- The last, widest stretch of a trumpet's bell.
- Datum: the plane where it is butt-welded to the bell's stem. The stem is 0.5 mm copper, 42.8 mm inside, and the seam is dressed flush.
- The air column to continue, as inside diameters: 42.8, 53, 68, 90 and 121 mm at 0, 20, 36, 46.5 and 53 mm from the datum.
- A ring of 2 mm brass wire stiffens the edge. Its centreline is about 121.6 mm in diameter, 51.5 mm from the datum, and it must be enclosed and soldered.
- The trumpet's case allows 140 mm across.
- It gets knocked at the edge, handled with damp hands and polished.
- The colour must match the stem.
- 150 a year.

Copper is the clear choice: it matches the stem's colour, welds to it and is soft enough to form deeply. The shape is fully round and widens from 42.8 to 121 mm in 53 mm, which suits spinning from a disc over a mandrel, with an anneal on the way. One mandrel is modest tooling for 150 a year.

The wall is 0.5 mm throughout, the same as the stem, so the butt weld joins equal edges and can be dressed flush. The small end is cut square, with 0.05 mm left for the weld.

A bare 0.5 mm edge would dent and cut. The blank is spun with a plain flange beyond the mouth, and this is then rolled outwards round the wire through 290 degrees. That encloses the wire, leaves a gap for solder and gives a smooth rim 3 mm thick. Outside, the bell measures 124.6 mm.

The part in FreeCAD (millimetres):

```python
"""Bell. The spun flare; with a flange, as it is before its rim is rolled round the wire.

Heights are lengths along the whole bell from its tail, the narrow end of its tube: the brief's datum, the weld, is at z = 584, and the mouth is up.
"""

import math

import FreeCAD as App
import Part
from FreeCAD import Vector

BORE = 11.7
WALL = 0.5
GAP = 0.05
BELL_LINE = (  # inside radius, and length from the tail's end
    (BORE / 2, 0), (6.1, 97), (6.5, 185), (7.1, 265), (7.7, 321), (8.5, 368), (9.8, 417), (11.7, 466),
    (14.3, 515), (17.1, 554), (21.4, 584), (26.5, 604), (34, 620), (45, 630.5), (60.5, 637))
FLARE_AT = 584  # the weld between stem and flare, dressed flush
RIM_WIRE, RIM_CURL = 2, 290


def spline(points, **tangents):
    curve = Part.BSplineCurve()
    curve.interpolate(Points=points, **tangents)
    return curve.toShape()


BELL_INSIDE = spline([Vector(r, 0, z) for r, z in BELL_LINE])


def bell_parameter(u):
    """The curve parameter at a fraction of the bell line's length."""
    return BELL_INSIDE.getParameterByLength(u * BELL_INSIDE.Length)


def bell_u(length):
    low, high = 0.0, 1.0
    for _ in range(40):
        middle = (low + high) / 2
        if BELL_INSIDE.valueAt(bell_parameter(middle)).z < length:
            low = middle
        else:
            high = middle
    return (low + high) / 2


def bell_point(u, out):
    """A point so far outside the bell's inner face: radius and length."""
    parameter = bell_parameter(u)
    way = BELL_INSIDE.tangentAt(parameter)
    return BELL_INSIDE.valueAt(parameter) + Vector(way.z, 0, -way.x) * out


RIM_CENTRE = bell_point(1, WALL + RIM_WIRE / 2)

start = bell_u(FLARE_AT)
start_way = BELL_INSIDE.tangentAt(bell_parameter(start))
way = BELL_INSIDE.tangentAt(bell_parameter(1))


def rim_point(out, turn):
    """A point on the rolled rim, so many degrees round the wire."""
    radius = WALL + RIM_WIRE / 2 - out
    angle = math.atan2(way.z, way.x) + math.radians(90 - turn)
    return RIM_CENTRE + Vector(math.cos(angle), 0, math.sin(angle)) * radius


inside, outside = [
    [bell_point(start + (1 - start) * k / 30, out) for k in range(31)] for out in (0, WALL)]

profile = Part.Wire([
    spline(inside, InitialTangent=start_way, FinalTangent=way),
    Part.Arc(inside[-1], rim_point(0, RIM_CURL / 2), rim_point(0, RIM_CURL)).toShape(),
    Part.LineSegment(rim_point(0, RIM_CURL), rim_point(WALL, RIM_CURL)).toShape(),
    Part.Arc(rim_point(WALL, RIM_CURL), rim_point(WALL, RIM_CURL / 2), outside[-1]).toShape(),
    spline(outside, InitialTangent=start_way, FinalTangent=way),
    Part.LineSegment(outside[0], inside[0]).toShape(),
])

bell = Part.Face(profile).revolve(Vector(0, 0, 0), Vector(0, 0, 1), 360)

# square off the end at the weld
bell = bell.cut(Part.makeCylinder(30, 5, Vector(0, 0, FLARE_AT + GAP - 5)))

result = bell
Part.show(result)
```
